A toothed belt turns each roller of a pool robot through this pulley, under water and among fine sand. Measure outward from its inner face.

1. Belt: HTD 5M, 15 mm wide, running from 2.5 to 17.5 mm. The pulley has 30 teeth. Another wheel stops the belt from moving outward; this one must stop it inward.
2. Roller hub: a hexagon 17 mm across flats and 16 mm long, starting at the inner face, with 0.7° of draft.
3. Axle: fixed, 8 mm, through the middle. It steadies the outer end of the pulley.
4. Room: 53 mm across at the inner end; a cover's axle socket starts at 22.1 mm.
5. Torque: 2.25 N m, up to 4.5 N m, with short peaks of 9 N m.
6. Quantity: 60,000 a year.

Acetal keeps its size in water and slides on the steel axle without grease, so the pulley can be one moulding with no bearing. The belt's pull is 9,000 / 23.9 = 377 N at the peak, shared by half the teeth.

A solid pulley would sink at the teeth. I core it to about 2 mm under the tooth grooves, with a 2.5 mm wall round the hexagon and six 1.8 mm spokes between them. The teeth taper by 0.1 mm each way from their middle, which lets the pulley leave the mould.

One flange, 2 mm thick and 51 mm across, stands at the inner end. It stops the belt there and clears the 53 mm room. The hexagonal socket is 0.08 mm under size for a press fit. A web at the outer end holds an 8.25 mm bore for the axle, and a small boss takes the end thrust against the cover.

CAD program (CadQuery, mm):

```python
"""Roller pulley."""

import math
import cadquery as cq

THIN = 2.5
DRAFT, CORE_DRAFT = 1.0, 0.7  # on the outer boss; on the core, hexagons, spokes and axle bore
PRESS = 0.08  # on the hexagon; the pulley is also trapped between the hub's shoulder and the cover
AXLE_D = 8
RUN = 0.25
HEX_AF = 17
SPOKES = 6
PITCH = 5
BELT_LAND = 0.57
ROLLER_TEETH = 30
PULLEY_L = 19
FLANGE_T = 2
TOOTH_TAPER = 0.1


def polar(r, degrees):
    return r * math.cos(math.radians(degrees)), r * math.sin(math.radians(degrees))


def corners(flats):
    """The width of a hexagon over its corners."""
    return flats / math.cos(math.radians(30))


def pitch_r(teeth):
    return teeth * PITCH / math.tau


def toothed(teeth, z, less=0.0):
    """The outline of an HTD 5M pulley, with a groove on X; less takes that much off all round."""
    r, step = pitch_r(teeth) - BELT_LAND - 0.02 - less, 360 / teeth
    mouth, flank = 1.85 + less, 1.5 + less

    def at(along, deep, n):
        return polar(r - deep, n * step + math.degrees(along / pitch_r(teeth)))

    outline = cq.Workplane("XY", origin=(0, 0, z)).moveTo(*at(-mouth, 0, 0))
    for k in range(teeth):
        outline = (
            outline.lineTo(*at(-flank, 1.1, k))
            .threePointArc(at(0, 2.2, k), at(flank, 1.1, k))
            .lineTo(*at(mouth, 0, k))
            .threePointArc(at(PITCH / 2, 0, k), at(-mouth, 0, k + 1))
        )
    return outline.close().val()


web, root = PULLEY_L - THIN, pitch_r(ROLLER_TEETH) - BELT_LAND - 2.3

teeth = cq.Solid.makeLoft(
    [toothed(ROLLER_TEETH, FLANGE_T, -TOOTH_TAPER), toothed(ROLLER_TEETH, PULLEY_L, TOOTH_TAPER)], True
)
flange = cq.Workplane("XY").circle(pitch_r(ROLLER_TEETH) + 1.6).extrude(FLANGE_T)
boss = cq.Workplane("XY", origin=(0, 0, PULLEY_L)).circle(14 / 2).extrude(THIN, taper=DRAFT)
core = cq.Workplane("XY").circle(root - 2).extrude(web, taper=CORE_DRAFT)

# The hexagonal hub and its spokes hang from the web
hub = (
    cq.Workplane(cq.Plane((0, 0, web), (1, 0, 0), (0, 0, -1)))
    .polygon(6, corners(HEX_AF + 2 * THIN))
    .extrude(web, taper=CORE_DRAFT)
    .polarArray(15.5, 0, 360, SPOKES)
    .rect(8.5, 1.8)
    .extrude(web - 1, taper=CORE_DRAFT)
)

socket = cq.Workplane("XY").polygon(6, corners(HEX_AF - PRESS)).extrude(web, taper=CORE_DRAFT)
bore = cq.Workplane("XY", origin=(0, 0, web)).circle((AXLE_D + RUN) / 2).extrude(6, taper=-CORE_DRAFT)

result = (
    cq.Workplane(obj=teeth)
    .union(flange)
    .union(boss)
    .cut(core)
    .union(hub)
    .cut(socket)
    .cut(bore)
)
```
